- Job: stop a loose 12 kg machine from sliding off the end of a stand's arm.
- The arm's end face is 35 mm wide and 15 mm high. Datum: its centre.
- Two M4 threads lie on the horizontal centreline, 11 mm to each side.
- A soft pad on the arm has its top 16.5 mm above the datum. The machine rests on it; where it is widest, its edge is 1 mm inside the arm's end.
- Room: the machine's steel floor overhangs the arm's end, about 28 mm above the datum. Stay below it.
- Load: 20 N outward, from the machine on a 10° slope.
- Hands and bed linen brush past it; it is wiped with disinfectant.
- 800 a year.

A flat plate is enough: it closes the arm's end and stands up past the pad. It is routed from 5 mm coloured ABS sheet and deburred, so it needs neither mould nor paint. A laser would melt the edge and give off poisonous fumes.

The plate matches the arm's 35 mm width and lower edge. Its top is at 22.5 mm, which is 6 mm above the pad and still over 5 mm under the overhanging floor. The top is an arc, and the corners are rounded to 3 mm, so cloth doesn't catch. At pad height the plate is still 29 mm wide.

Bending is slight. Only the screws hold the plate against an outward push, and 20 N at the very top acts 22.5 mm above them: 0.45 N m on the 26 × 5 mm that the two holes leave is about 4 MPa, a tenth of what ABS bears.

Two 4.5 mm holes, 22 mm apart, take the M4 screws. A scratched plate is changed with two screws.

The model, in FreeCAD:

```python
"""Arm end. Stands above the arm and keeps the machine from sliding off."""

import FreeCAD as App
import Part
from FreeCAD import Vector

CLEAR = {2: 2.4, 3: 3.4, 4: 4.5, 5: 5.3, 6: 6.4}  # clearance holes by thread
FLAT_W = 35
FLAT_H = 15
TUBE_INSERT_PITCH = 22
ARM_END_T = 5
ARM_END_H = 30

half, low, top = FLAT_W / 2, -FLAT_H / 2, ARM_END_H - FLAT_H / 2
sides = Part.makePolygon([
    Vector(-half, top - 10, 0),
    Vector(-half, low, 0),
    Vector(half, low, 0),
    Vector(half, top - 10, 0),
])
arc = Part.Arc(Vector(half, top - 10, 0), Vector(0, top, 0), Vector(-half, top - 10, 0)).toShape()
outline = Part.Face(Part.Wire(sides.Edges + [arc]))

end = outline.extrude(Vector(0, 0, ARM_END_T))
corners = [e for e in end.Edges if e.BoundBox.ZLength > ARM_END_T / 2]
end = end.makeFillet(3, corners)

for x in (-TUBE_INSERT_PITCH / 2, TUBE_INSERT_PITCH / 2):
    end = end.cut(Part.makeCylinder(CLEAR[4] / 2, ARM_END_T + 2, Vector(x, 0, -1)))

result = end
Part.show(result)
```
